Frame of an indoor 50x microscope objective; 2,000 a year. Sizes in mm, heights down from its face on the nosepiece.

- Nosepiece: RMS thread, 36 turns an inch, 55 degrees, major diameter 20.24. Fingers tighten it to 0.4 N m without touching the sleeve. Room: diameter 27.
- Lens stack: diameter 14.97, loaded from the rear, true to the mount. It rests at 29.6, with a 12.2 neck below. A 16 x 0.5 nut presses at 2.3. A rear stop, same thread, 16.8 flange, seats 4.4 above the face.
- One 14.8 cell is pushed sideways at 24.9 to centre it.
- Iris: a radial 2.45 rod at 15.1 swings 30 degrees either side of an M1.2 screw at 18.1. Stop it at both ends against 1 N m.
- Sleeve: bore 18.0, turns between 5.7 and 22.5.
- Nose: 17.5 x 0.5 thread, 22.65 to 30.4. Centre a washer, bore 17.8, on it.

The lenses have to run true to the mount, so I turn the body from C360 brass, with shoulder, RMS thread, 15.0 mm bore and lip in one chucking. The bore gives the cells 0.03 mm of play. The 0.8 mm lip opens to 12.4 mm: it clears the neck and leaves a 1.3 mm ledge under the stack.

The 14.8 mm cell can move 0.1 mm each way, pushed through three 1 mm holes. They lie in a 3 mm long relief above the nose thread, so they cut no turns.

At the stop, 1 N m puts 1000 / 8.15 = 123 N on the wall. The slot's ends are flat and parallel to the rod, which therefore bears across the whole wall. The 3.2 mm slot clears the rod by 0.37 mm above and below.

A raised, bare brass 24 mm ring above the sleeve takes the fingers, so the mounting torque goes straight to the thread.

CAD program (FreeCAD, mm):

```python
"""Body. Its origin is the middle of the face on the nosepiece, with Z up, so what lies below the face is negative.
Names that end in _Z are heights above the objective's tip, which lies SHOULDER_Z below that face."""

import FreeCAD as App
import Part
from FreeCAD import Vector

SHOULDER_Z = 33.6       # 34 to the specimen, less 0.17 of cover glass and 0.23 of oil
SLEEVE_Z = 11.1         # lower rim of the sleeve
END_Z, LIP_Z = 3.2, 4.0             # the body's end, and the top of its lip, on which the nut clamps the whole stack
UPPER_CELL_Z = 9.3
IRIS_Z = 14.7
NUT_Z = 31.3
PITCH = 0.5             # of all threads between the barrel's pieces
LEAD = 0.35             # chamfer at a thread's start
RELIEF_W, RELIEF_DROP = 1.2, 0.8    # thread relief: width, and depth on the diameter
EDGE = 0.15             # broken edge
RUN = 0.05              # play of what turns
BORE_D = 15.0           # centres the whole stack
RMS_D = 20.24
RMS_FROM, RMS_TO = 1.75, 3.85
NECK_D, NECK_H = 18.6, 1.1
PILOT_D, PILOT_FROM, SPIGOT_H = 18.8, 4.25, 5.0
SHOULDER_D, SHOULDER_FACE_D, SHOULDER_BEVEL = 22.5, 22.1, 0.55
RING_D, RING_TOP, RING_BOTTOM, RING_BLEND = 24.0, -2.0, -4.1, 0.4
FLANGE_D, FLANGE_BOTTOM = 22.2, -5.7
SLEEVE_BORE, NOSE_THREAD, REAR_THREAD = 18.0, 17.5, 16.0
JOURNAL_D = SLEEVE_BORE - RUN
REAR_CORE = REAR_THREAD - 1.08 * PITCH              # the cell bore's lead-in starts from it
JOURNAL_END, COLLAR_H = SLEEVE_Z - SHOULDER_Z, 1.2  # the journal ends in a collar that centres the wave washer
BODY_END, LIP_TOP, LIP_BORE = END_Z - SHOULDER_Z, LIP_Z - SHOULDER_Z, 12.4
CENTRING_D, CENTRING_Z, CENTRING_ANGLES = 1.0, UPPER_CELL_Z - 0.6, (60, 180, 300)     # for pushers; the nose covers them afterwards
NOSE_THREAD_END = CENTRING_Z - CENTRING_D - SHOULDER_Z      # a long relief takes the centring holes
STOP_SEAT_D, STOP_SEAT = 17.1, 4.4
REAR_THREAD_END = NUT_Z - 0.6 - SHOULDER_Z          # the nut has thread to spare
KEYWAY_W = 2.5
TRAVEL = 60
FLOOR_T = 1.1
CHAMBER_H = 0.45
TURNING_H = 4.5
RACE_AT = FLOOR_T + CHAMBER_H
INDEX_D = 1.2
INDEX_AT = 0.8
ROD_D = KEYWAY_W - RUN
ROD_AT = RACE_AT + TURNING_H / 2
ROD_Z = IRIS_Z + ROD_AT
SLOT_W, SLOT_HALF, SLOT_R = 3.2, 6.6, 1.0           # the body's slot; its flat ends stop the rod at any height of the stack


def barrel(d, bottom, top, edge=EDGE):
    """A cylinder with both edges broken."""
    return [(d - 2 * edge, bottom), (d, bottom + edge), (d, top - edge), (d - 2 * edge, top)]


BODY = (        # nose thread, relief, collar, journal, flange, raised ring, shoulder, neck, RMS thread, pilot; lip, cell bore, lead-in, rear thread, seat
    barrel(NOSE_THREAD, BODY_END, NOSE_THREAD_END + LEAD, LEAD)[:3]
    + [(NOSE_THREAD - RELIEF_DROP, NOSE_THREAD_END + RELIEF_DROP / 2), (NOSE_THREAD - RELIEF_DROP, JOURNAL_END)]
    + [(NOSE_THREAD, JOURNAL_END), (NOSE_THREAD, JOURNAL_END + COLLAR_H), (JOURNAL_D, JOURNAL_END + COLLAR_H + LEAD), (JOURNAL_D, FLANGE_BOTTOM)]
    + barrel(FLANGE_D, FLANGE_BOTTOM, 0)[:2] + [(FLANGE_D, RING_BOTTOM)]
    + barrel(RING_D, RING_BOTTOM, RING_TOP)
    + [(SHOULDER_D, RING_TOP), (SHOULDER_D, -SHOULDER_BEVEL), (SHOULDER_FACE_D, 0), (NECK_D, 0), (NECK_D, NECK_H),
       (RMS_D, RMS_FROM), (RMS_D, RMS_TO), (PILOT_D, PILOT_FROM)] + barrel(PILOT_D, 0, SPIGOT_H, 0.25)[2:],
    [(LIP_BORE, BODY_END), (LIP_BORE, LIP_TOP), (BORE_D, LIP_TOP),
     (BORE_D, REAR_THREAD_END - RELIEF_W - LEAD), (REAR_CORE, REAR_THREAD_END - RELIEF_W),
     (REAR_THREAD + 0.1, REAR_THREAD_END - RELIEF_W), (REAR_THREAD + 0.1, REAR_THREAD_END), (REAR_THREAD, REAR_THREAD_END),
     (REAR_THREAD, STOP_SEAT), (STOP_SEAT_D, STOP_SEAT), (STOP_SEAT_D, SPIGOT_H)])


def turned(outside, bore):
    """The blank of a round piece: its half section, revolved."""
    points = [Vector(d / 2, 0, z) for d, z in outside + bore[::-1]]
    section = Part.Face(Part.makePolygon(points + points[:1]))
    return section.revolve(Vector(0, 0, 0), Vector(0, 0, 1), 360)


body = turned(*BODY)
body = body.makeFillet(RING_BLEND, [
    e for e in body.Edges
    if isinstance(e.Curve, Part.Circle)
    and abs(e.CenterOfMass.z - RING_TOP) < 0.01
    and abs(e.Curve.Radius - SHOULDER_D / 2) < 0.01])

cuts = []
for side in (1, -1):                        # each half of the slot is cut along the rod as it stands at that end
    corner = Vector(0, side * (ROD_D - SLOT_HALF) / 2 - SLOT_HALF / 2, ROD_Z - SHOULDER_Z - SLOT_W / 2)
    slot = Part.makeBox(RING_D, SLOT_HALF, SLOT_W, corner)
    slot = slot.makeFillet(SLOT_R, [e for e in slot.Edges if abs(e.Length - RING_D) < 0.01])
    cuts.append(slot.rotated(Vector(0, 0, 0), Vector(0, 0, 1), side * TRAVEL / 2))
for angle, z, d in [(0, IRIS_Z + INDEX_AT, INDEX_D), *[(a, CENTRING_Z, CENTRING_D) for a in CENTRING_ANGLES]]:
    hole = Part.makeCylinder(d / 2, JOURNAL_D / 2, Vector(JOURNAL_D / 4, 0, z - SHOULDER_Z), Vector(1, 0, 0))
    cuts.append(hole.rotated(Vector(0, 0, 0), Vector(0, 0, 1), angle))
for tool in cuts:
    body = body.cut(tool)

result = body.removeSplitter()
Part.show(result)
```
